We need a spacer that fits either side of a small drone's camera, 600 a year. It fills the gap between a cheek of the frame and the camera, and limits the camera's tilt.

Measure from the tilt axis and the craft's midplane. The cheek's inner face is at 10.5 mm. In it is a round socket, 13.4 mm across and 2 mm deep. A slot of the same depth, 4.4 mm wide, runs from the axis out to 9 mm, pointing backward and 22.5 degrees down. The camera's side is at 7 mm. Its flat back lies 4.5 mm behind the axis and reaches out to 6.7 mm from the midplane.

An M2 screw on the axis clamps cheek, spacer and camera. The camera tilts from level to 45 degrees up, and drags on each spacer with about 0.025 N m. It slides in from the front, with the spacers already in place and staying there unaided. Expect 60 °C in a parked car.

The gap is 3.5 mm and the socket 2 mm deep, so the body is 5.5 mm high. I print it solid in PETG, which stands 60 °C and the screw's clamping. It prints on its socket face, so it needs no supports.

The 13 mm body has 0.2 mm of play all round. Four small ribs reach 0.05 mm into the socket's wall and hold the part while the camera is out. A 4 mm key in the slot stops it turning with the camera. The screw passes a 2.2 mm hole.

The slot points along the middle of the tilt range, so one symmetrical wedge above the key stops both ends. Its two faces lie 4.5 mm from the axis, at 22.5 degrees either way, and meet the camera's back flat. The wedge stands 1.6 mm past the camera's side and so catches 1.3 mm of the back. Being symmetrical, the part fits left and right. A 0.8 mm bevel on the rim leads the camera in.

The part in build123d (millimetres):

```python
"""Camera adapter. Fills the cage down to a 14 mm camera. It bears on the cheek at z = 0, and its ribs hold it in the socket while the camera is out.
The bevelled rim leads the camera in; the camera's back meets the wedge at both ends of the tilt."""

import math
from build123d import *

UPWARD = (Align.CENTER, Align.CENTER, Align.MIN)
M2_CLEAR = 2.2
LEAD_IN = 0.3
CAGE = 21
SOCKET_DEPTH, SOCKET_PLAY, KEY_W, KEY_R = 2, 0.4, 4, 8.2  # an adapter's keyed socket in the cheek
CAMERA_W = 14
CAMERA_BACK = 3.5
TILT_MOST = 45
SENSOR_BOARD = 1
ADAPTER_D, ADAPTER_RIM, STOP_H = 13, 0.8, 1.6
RIBS, RIB_D, RIB_CRUSH = 4, 1.2, 0.05


def coned(profile):
    """A round solid about z, from the (diameter, z) of its outline."""
    with BuildPart() as part:
        with BuildSketch(Plane.XZ):
            Polygon((0, profile[0][1]), *[(d / 2, z) for d, z in profile], (0, profile[-1][1]), align=None)
        revolve(axis=Axis.Z)
    return part.part


high, back, half = (CAGE - CAMERA_W) / 2 + SOCKET_DEPTH, CAMERA_BACK + SENSOR_BOARD, math.radians(TILT_MOST / 2)
rib = coned([(RIB_D / 4, 0), (RIB_D, 2 * LEAD_IN), (RIB_D, SOCKET_DEPTH)])
with BuildPart() as adapter:
    Cylinder(ADAPTER_D / 2, high, align=UPWARD)
    chamfer(adapter.faces().sort_by(Axis.Z)[-1].edges(), ADAPTER_RIM)
    chamfer(adapter.faces().sort_by(Axis.Z)[0].edges(), LEAD_IN)
    with BuildSketch() as key:
        Rectangle(KEY_R, KEY_W, align=(Align.MIN, Align.CENTER))
    extrude(amount=high)
    with BuildSketch(Plane.XY.offset(high - ADAPTER_RIM)):
        apex = back / math.cos(half)
        Circle(ADAPTER_D / 2)
        add(key.sketch)
        Polygon((apex, 0), *[(KEY_R, side * (KEY_R - apex) / math.tan(half)) for side in (-1, 1)], align=None, mode=Mode.INTERSECT)
    extrude(amount=ADAPTER_RIM + STOP_H)
    with PolarLocations((ADAPTER_D + SOCKET_PLAY - RIB_D) / 2 + RIB_CRUSH, RIBS, 180 / RIBS):
        add(rib)
    Hole(M2_CLEAR / 2)

result = adapter.part
```
